Torque passes from a gearmotor's shaft to an acetal belt pulley through this piece, in a pool cleaner's flooded drive: 1.3 N m rated, 4 N m at a jam, in both directions. The shaft is 10 mm across with two flats 7 mm apart, about 16 mm long. Shaft and pulley run in separate bearings and may lie 0.5 mm out of line either way, yet no side load may reach the shaft, whose seals keep water from the motor. The pulley's hub turns inside a 25 mm bearing, which leaves room for a socket within a 22 mm circle and 20.6 mm deep; the shaft's flats begin 3.5 mm inside its mouth. Yearly need: 30,000.

Acetal is the weak partner. Driven straight by the shaft's flats it would see about 30 MPa at 4 N m. A block of 15 × 16 mm, 17 mm long, lowers that to about 12 MPa, from 3 × 4000 / (2 × 5.5² × 17). This needs contact over the full length, so the socket's two driving faces must be moulded without draft. The 0.5° a side that they have now opens a gap of 0.15 mm at the block's end near the mouth, and crowds the load on to the other end.

The block works as an Oldham slider. Its slot is 7.1 mm wide for the flats and 11 mm long for the 10 mm shaft, so it floats 0.5 mm each way along the slot. Across the slot it slides in the pulley's socket, which is to be 15.1 mm wide along the slot and 17 mm across it. Misalignment is taken up by sliding, and only friction loads the shaft sideways: at a jam and a coefficient of 0.2 by 340 N along the slot, from 2 × 0.2 × 4000 / 4.76, and by 220 N across it, from 2 × 0.2 × 4000 / 7.33, where 4.76 mm is the arm between the forces on the flats and 7.33 mm that between the forces on the socket's driving faces. At right angles these make about 400 N, and 130 N at 1.3 N m. That is not the none that was asked, though it bends the shaft by less than 0.1 mm at the seals, which their lips follow.

The block is 15 mm wide along the slot and 16 mm across it, so that it enters a socket of 15.1 × 17 mm only the right way. A 16 mm square block in a socket of 16.1 × 17 mm also enters a quarter turn wrong. Both floats then lie along the slot, only 0.1 mm each way is left across it, and a misalignment of 0.5 mm bends the shaft. The pulley's designer is asked to narrow the socket from 16.1 to 15.1 mm along the slot, which the block's 16 mm side can't enter. This must be done before the block is made: the socket of 16.1 mm still takes it both ways, and even the right way leaves it 1.1 mm of play, so that it turns by about 6° and bears on its rounded corners alone, far above 12 MPa. The driving faces are as long as a square block's, so the narrowing adds no pressure, and the walls at the slot's ends are 2 mm thick.

Sintered stainless steel 316L stands the pool water once its pores are sealed with resin; open pores would hold chloride and corrode. The section is the same from end to end, so it can be pressed from powder round one core rod and sintered, with no machining. Outer corners have a 2.5 mm radius, which keeps the block inside the hub and spares the socket's corners.

CAD program (FreeCAD, mm):

```python
"""Drive coupler. An Oldham slider: it spreads the torque over the pulley's socket, and passes no side load but its sliding friction to the shaft and its seals."""

import FreeCAD as App
import Part
from FreeCAD import Vector

COUPLER_W = 16  # across the slot
COUPLER_NARROW = 15  # along the slot, so that the block can't enter the pulley's socket a quarter turn wrong
COUPLER_L = 17
COUPLER_FLOAT = 0.5
COUPLER_PLAY = 0.1
GEAR_SHAFT = 10
GEAR_FLATS = 7


def box(x0, x1, y0, y1, radius):
    """A block as long as the coupler, with its upright edges rounded."""
    block = Part.makeBox(x1 - x0, y1 - y0, COUPLER_L, Vector(x0, y0, 0))
    return block.makeFillet(radius, [e for e in block.Edges if e.BoundBox.ZLength > COUPLER_L / 2])


narrow, half, slot, long = COUPLER_NARROW / 2, COUPLER_W / 2, (GEAR_FLATS + COUPLER_PLAY) / 2, GEAR_SHAFT / 2 + COUPLER_FLOAT
coupler = box(-narrow, narrow, -half, half, 2.5)
coupler = coupler.cut(box(-long, long, -slot, slot, 1))

result = coupler
Part.show(result)
```
